- **Purpose:** holds a 59 kg starting battery down in its tray. Each set has two batteries, so 600 bars a year.
- **Battery:** its lid is 283 mm wide where the bar crosses it. The middle of the lid is the datum. Filler caps, 8 mm high, leave a strip 72 mm wide between them.
- **Tie rods:** two upright M8 rods, 162 mm either side of the middle, with flange nuts on top that are undone to change the battery.
- **Neighbour:** the engine's oil pan stands 193 mm from the middle on one side, and rocks on rubber mounts.
- **Load:** a jolt in transport lifts the battery with 2 g, or 59 × 9.81 × 2 = 1,160 N.
- **Environment:** acid vapour, warm air.

The rods pull the bar down outside the battery, and the lid pushes up between them. In the middle that bends it with 1,160 / 2 × (162 − 71) = 53,000 N mm. A flat strip of 44 × 3 mm would see 800 MPa.

So I fold the 3 mm S235 sheet into a channel, 44 mm wide and 20 mm high. The stress falls to about 90 MPa, against a yield of 235.

The channel opens upward. Its smooth back lies on the lid, and the cut edges point away from it. At 44 mm wide it stays 14 mm clear of the filler caps on each side, and leaves 38 mm between its walls for the nuts and a socket.

The two 9 mm holes are 324 mm apart. The bar ends 14 mm beyond them, which carries the nuts' flanges and keeps 17 mm from the oil pan. Powder coating protects it from the acid.

The part in CadQuery (millimetres):

```python
"""Battery bar."""

import cadquery as cq

CLEAR = {4: 4.5, 5: 5.5, 6: 6.6, 8: 9, 10: 11, 12: 13.5, 16: 17.5}
BRACKET_T = 3
TIE_SPAN = 324
TIE_BAR_W = 44
TIE_BAR_H = 20
SIDES = (-1, 1)

length = TIE_SPAN + 2 * 14

channel = (
    cq.Workplane("XY", origin=(0, 0, BRACKET_T))
    .box(TIE_BAR_W - 2 * BRACKET_T, length, TIE_BAR_H - BRACKET_T, centered=(True, True, False))
    .faces("<Z").edges("|Y").fillet(BRACKET_T)
)

bar = (
    cq.Workplane("XY")
    .box(TIE_BAR_W, length, TIE_BAR_H, centered=(True, True, False))
    .faces("<Z").edges("|Y").fillet(2 * BRACKET_T)
    .cut(channel)
    .faces("<Z").workplane(origin=(0, 0, 0))
    .pushPoints([(0, k * TIE_SPAN / 2) for k in SIDES])
    .hole(CLEAR[8])
)

result = bar
```
